- One of four uprights that carry a robot arm above its cabinet floor.
- It stands between two flat steel straps, 44 mm wide and 187.3 mm apart, and is joined to both for good. Each strap has an 8 mm vent hole on the post's axis.
- The nearest M8 cap screw in the strap, with a 13 mm head, is 32 mm from that axis, and a key must reach it.
- A level crossbar, 32 mm high, butts against the post's side, centred 141.6 mm above the lower strap.
- The arm's weight and tilting moment put up to 950 N along the post, either way. Its turning adds about 50 N sideways.
- Stiffness matters more than strength: any give shows at the tool.
- Dry, inside a cabinet.
- 200 a year.

The crossbar needs a flat face to butt against, so I take square tube rather than round. S235 welds readily to the steel straps, and powder coating after welding is enough in a dry cabinet.

The straps and the screw settle the size. A 31.75 mm tube leaves 6 mm of strap on each side for the weld, and 9.6 mm between the tube and the screw's head. It also matches the crossbar's height.

With a 1.9 mm wall the section is 218 mm², so 950 N gives 4.4 MPa. The side force bends it by 50 × 187 / 2 = 4,700 N mm, which adds about 2 MPa. Strength is ample, but stiffness comes from the section, the length and steel's modulus of 210,000 MPa. Along its axis the post gives 950 × 187.3 / (218 × 210,000) = 0.004 mm. Sideways, with both ends held square and a second moment of area of 31,600 mm⁴, it gives 50 × 187.3³ / (12 × 210,000 × 31,600) = 0.004 mm. The wall is also thick enough to weld without burning through.

The post is sawn square to 187.3 mm and has no holes, as the straps' vents let it breathe.

The part in CadQuery (millimetres):

```python
"""Frame post."""

import cadquery as cq

BASE_HIGH = 383
DECK_Z = 613
DECK_T = 3.04
FLOOR_T = 7.94
ARM_PLATE_T = 19.05
STRAP_T = 6.35
FRAME_TUBE = 31.75
FRAME_WALL = 1.9
FLOOR_TOP, WALL_TOP = BASE_HIGH + FLOOR_T, DECK_Z - DECK_T
ARM_PLATE_Z = WALL_TOP - ARM_PLATE_T
POST_H = ARM_PLATE_Z - FLOOR_TOP - 2 * STRAP_T

bore = (
    cq.Workplane("XY")
    .rect(FRAME_TUBE - 2 * FRAME_WALL, FRAME_TUBE - 2 * FRAME_WALL)
    .extrude(POST_H)
    .edges("|Z")
    .fillet(FRAME_WALL)
)

result = (
    cq.Workplane("XY")
    .rect(FRAME_TUBE, FRAME_TUBE)
    .extrude(POST_H)
    .edges("|Z")
    .fillet(2 * FRAME_WALL)
    .cut(bore)
)
```
